A hand-cranked jack needs its lifting screw. It stands upright, turns without moving along its axis, and is pushed from below. Heights are from the underside of the washer that takes its thrust.
- Thrust washer: 24 mm outside, 13 mm bore, 2.5 mm thick. On it sits a ball bearing, 12 mm bore and 9 mm high, a push fit on the screw.
- Crank sleeve: 12.1 mm bore, closed at +36.5 mm; a 4 mm cross pin at +28.5 mm.
- Nut: Tr20 x 4, right-handed, 25 mm long. Its top face travels from −10.5 to −230.5 mm.
- Stop pin: 6 mm, at −258.5 mm, parallel to the cross pin.
- Surrounding tube: 38 mm bore.
- Load: 3.1 kN of compression at worst; 4.8 N m of torque in normal lifting.
- Damp, salty air, and grease once a year. 50,000 a year.

Thrust and torque part ways at a shoulder. Below it the screw carries 3.1 kN; above it a 12 mm journal carries the torque. The shoulder is 17.75 mm across, so on the washer's 13 mm bore it sees 3,100 / 115 mm² = 27 MPa.

At this volume the thread is rolled, not cut. 17.75 mm is the rod size that fills a Tr20 x 4 thread, so the shoulder is simply the bare rod. The thread is 260 mm long and stops 8 mm short of the shoulder, still 2.5 mm above the nut's highest position.

The steel is 23MnB4. The journal is turned to 11.98 mm, because 10 µm of zinc brings it to the bearing's size. A 0.5 mm chamfer leads it into bearing and sleeve. Both pin holes are drilled in the same direction, and the whole screw is plated.

The part in CadQuery (millimetres):

```python
"""Lead screw, upright. z = 0 is its lower end; the thrust washer's underside, from which the heights are given, is at z = 268."""

import cadquery as cq

TYRE_D = 260
AXLE_Z = TYRE_D / 2
ARM_H = 50
OUTER_L = 385
FOOT = 3
OUTER_WALL = 2
INNER_L = 400
STROKE = 220
NOTCH_H = 6
CAP_T = 4
CROWN_H = OUTER_WALL + 1
WASHER_T = 3
THREAD_D = 20
THREAD_L = 260
BLANK_D, RUN_OUT = 17.75, 8  # the rod that fills this thread when it is rolled
BEARING_BORE = 12
BEARING_H = 9
SEAT_T = 2.5
JOURNAL_D = BEARING_BORE - 0.02  # zinc brings it to size
NUT_L = 25
NUT_FLANGE = 4
STOP_PIN_D = 6
JOURNAL_IN = 14
END_PLAY = 1
CRANK_PIN_D = 4
CRANK_PIN_AT = 6
WOUND_OUT = 17
TRAVEL = [-WOUND_OUT - NOTCH_H, STROKE - WOUND_OUT - NOTCH_H]
INNER_Z = AXLE_Z - ARM_H / 2 - FOOT
OUTER_Z = AXLE_Z + ARM_H / 2 + WOUND_OUT
TOP_Z = OUTER_Z + OUTER_L
CAP_Z = TOP_Z - OUTER_WALL - CAP_T
NUT_Z = INNER_Z + INNER_L + NUT_FLANGE - NUT_L
SEAT_Z = CAP_Z - BEARING_H - SEAT_T
SHOULDER = THREAD_L + RUN_OUT
SCREW_Z = SEAT_Z - SHOULDER
STOP_PIN_Z = NUT_Z - TRAVEL[1] - STOP_PIN_D / 2
WASHER_Z = CAP_Z + CAP_T + CROWN_H + END_PLAY
BOSS_Z = WASHER_Z + WASHER_T
JOURNAL_L = BOSS_Z + JOURNAL_IN - SEAT_Z
CRANK_PIN_Z = BOSS_Z + CRANK_PIN_AT

part = (
    cq.Workplane("XY")
    .circle(THREAD_D / 2)
    .extrude(THREAD_L)
    .faces(">Z")
    .workplane()
    .circle(BLANK_D / 2)
    .extrude(RUN_OUT)
    .faces(">Z")
    .workplane()
    .circle(JOURNAL_D / 2)
    .extrude(JOURNAL_L)
    .faces(">Z")
    .edges()
    .chamfer(0.5)
)
for d, z in ((STOP_PIN_D, STOP_PIN_Z), (CRANK_PIN_D, CRANK_PIN_Z)):
    pin = cq.Workplane("XZ", origin=(0, 0, z - SCREW_Z)).circle(d / 2).extrude(THREAD_D, both=True)
    part = part.cut(pin)

result = part
```
